One knee hinge of a leg trainer holds an angle sensor, and this lid closes over it. Seen from outside, angles count from the thigh's direction and heights from the hinge cup's rim, which is 43.5 mm outside and 38 mm inside.

Screw posts stand 15 mm from the centre at 0 and 180 degrees, 1.2 mm below the rim, for 2.9 mm countersunk screws. The sensor's top is 0.6 mm below the rim. Its 4 mm lead leaves 64 degrees clockwise through a notch in the cup's wall, slanting outward by 15 degrees, with its centre 0.8 mm above the rim at the outer edge; a cable tie on it reaches 2.1 mm. A 6 mm pin at 135 degrees anticlockwise, 15 mm out, ends 2 mm below the rim and must stay in. Expect knocks and disinfectant. 1,000 a year.

The lead decides the depth. At the rim its upper side stands about 2.9 mm high, so the lid has a hollow 3.5 mm deep under a 2.5 mm top. A notch of the same depth, a little over 4 mm wide, lets the lead out at its own angle.

The hollow is 38 mm across and leaves a wall of nearly 3 mm on the 43.5 mm outside. Two bosses run down to the posts, so the screws don't bend the top.

Four short ribs reach 1.2 mm into the cup. They centre the lid without a full ring, which would cross the lead. Two of them tie the screw bosses to the wall, and one stands over the steel pin's end and keeps it in.

Glass-filled nylon takes the knocks. Hollow, notch and ribs all open toward the cup, so the mould's core forms them without a slide.

The part in build123d (millimetres):

```python
"""Sensor cover."""

from math import radians, tan
from build123d import *

SIDES = (-1, 1)
KNEE_R = 22
KNEE_WALL = 3
KNEE_COVER_T = 2.5
KNEE_SCREW_R = 15
KNEE_CABLE_ANGLE = -64
CABLE_D = 4
STOP_PIN_ANGLE = 135
SENSOR_COVER_RISE = 3.5


def revolved(profile):
    """A solid of revolution about z from (radius, z) corners."""
    with BuildPart() as part:
        with BuildSketch(Plane.XZ):
            Polygon(*profile, align=None)
        revolve(axis=Axis.Z)
    return part.part


def rod(d, z0, z1, draft=0, x=0, y=0):
    """A round post from z0 to z1 that narrows toward z1 by its draft."""
    plane, r = Plane((x, y, z0), z_dir=(0, 0, z1 - z0)), d / 2
    return Solid.make_cone(r, r - abs(z1 - z0) * tan(radians(draft)), abs(z1 - z0), plane) if draft else Solid.make_cylinder(r, abs(z1 - z0), plane)


LEAD_HALF = CABLE_D / 2 + 0.1  # of the notches that it lies in


def sensor_room(reach=KNEE_R + 1):
    """The sensor cover's hollow, and the cable's way out of it."""
    with BuildPart() as part:
        add(rod(2 * (KNEE_R - KNEE_WALL), 0, SENSOR_COVER_RISE, 1))
        with BuildSketch(Plane.YZ.rotated((0, 0, KNEE_CABLE_ANGLE))):
            Polygon((-LEAD_HALF - 0.2, 0), (LEAD_HALF + 0.2, 0), (LEAD_HALF, SENSOR_COVER_RISE), (-LEAD_HALF, SENSOR_COVER_RISE), align=None)
        extrude(amount=reach)
    return part.part


top = SENSOR_COVER_RISE + KNEE_COVER_T
with BuildPart() as part:
    add(rod(2 * KNEE_R - 0.5, 0, top, 1))
    fillet(part.edges().filter_by(GeomType.CIRCLE).group_by(Axis.Z)[-1], 0.6)
    add(sensor_room(), mode=Mode.SUBTRACT)
    with BuildSketch(Plane.XY.offset(SENSOR_COVER_RISE)):  # ribs tie the bosses, centre the lid in the cup and keep the pin in
        with Locations(*[Rot(0, 0, angle) * Pos(KNEE_R - 4, 0) for angle in (0, 180, STOP_PIN_ANGLE, -STOP_PIN_ANGLE)]):
            Rectangle(4, 1.5)
    extrude(amount=-SENSOR_COVER_RISE - 1.2, taper=1)
    add(rod(2 * KNEE_R, 0, -2) - rod(2 * (KNEE_R - KNEE_WALL) - 0.3, 0, -2, 2), mode=Mode.SUBTRACT)
    for side in SIDES:
        add(rod(5.8, SENSOR_COVER_RISE, -1.2, 1, side * KNEE_SCREW_R))
        add(Pos(side * KNEE_SCREW_R, 0, top) * revolved([(0, 0), (2.8, 0), (1.6, -1.25), (1.6, -top - 2), (0, -top - 2)]), mode=Mode.SUBTRACT)

result = part.part
```
